Background: in a gas regulator a lever presses this pad on a nozzle to throttle the gas and shut it off. Heights are from the lever's underside.

Requirements:
- Seal on a flat, round lip, 3.0 mm inside and 3.7 mm outside, which lies 1.5 mm below the lever when shut.
- Stay on the lever without being dragged off. The lever is 3 mm thick and has a 2.4 mm hole for its lower half and a 3.3 mm hole for its upper half.
- Not rise above the lever's top.
- Take about 2 N in normal shut-off and up to 28 N when the regulator's relief valve blows.
- Bear a 1.8 mm needle with a blunt tip that pushes on its middle with under 0.5 N.
- Work in propane and butane from −20 to +50 °C.
- Supply: 300,000 a year.

A soft face that shuts tight at 2 N and withstands LPG points to NBR, compression moulded and parted behind the sealing face.

The disc is 5.4 mm across and 1.5 mm thick, which fills the height between lever and lip. It overlaps the 3.7 mm lip by 0.85 mm all round, so small errors of position do not matter.

A 2.4 mm stud goes through the lever's lower hole. Its 3.1 mm head snaps out into the wider half and holds the pad without glue. The tip tapers to help it through, and ends flush with the lever's top.

The lip's area is 3.7 mm², so 28 N presses the rubber with about 7.5 MPa. That may leave a mark, and the pad must be tested for tightness after such an event.

CAD program (CadQuery, mm):

```python
"""Valve pad."""

import cadquery as cq

LEVER_T = 3
PAD_D = 5.4
PAD_T = 1.5
STUD_D = 2.4
STUD_HEAD = 3.1

half = LEVER_T / 2
pad = (
    cq.Workplane("XZ")
    .polyline([
        (0, -PAD_T),
        (PAD_D / 2, -PAD_T),
        (PAD_D / 2, 0),
        (STUD_D / 2, 0),
        (STUD_D / 2, half),
        (STUD_HEAD / 2, half),
        (STUD_HEAD / 2, half + 0.4),
        (STUD_D / 2 - 0.2, LEVER_T),
        (0, LEVER_T),
    ])
    .close()
    .revolve(360, (0, 0, 0), (0, 1, 0))
)

result = pad
```
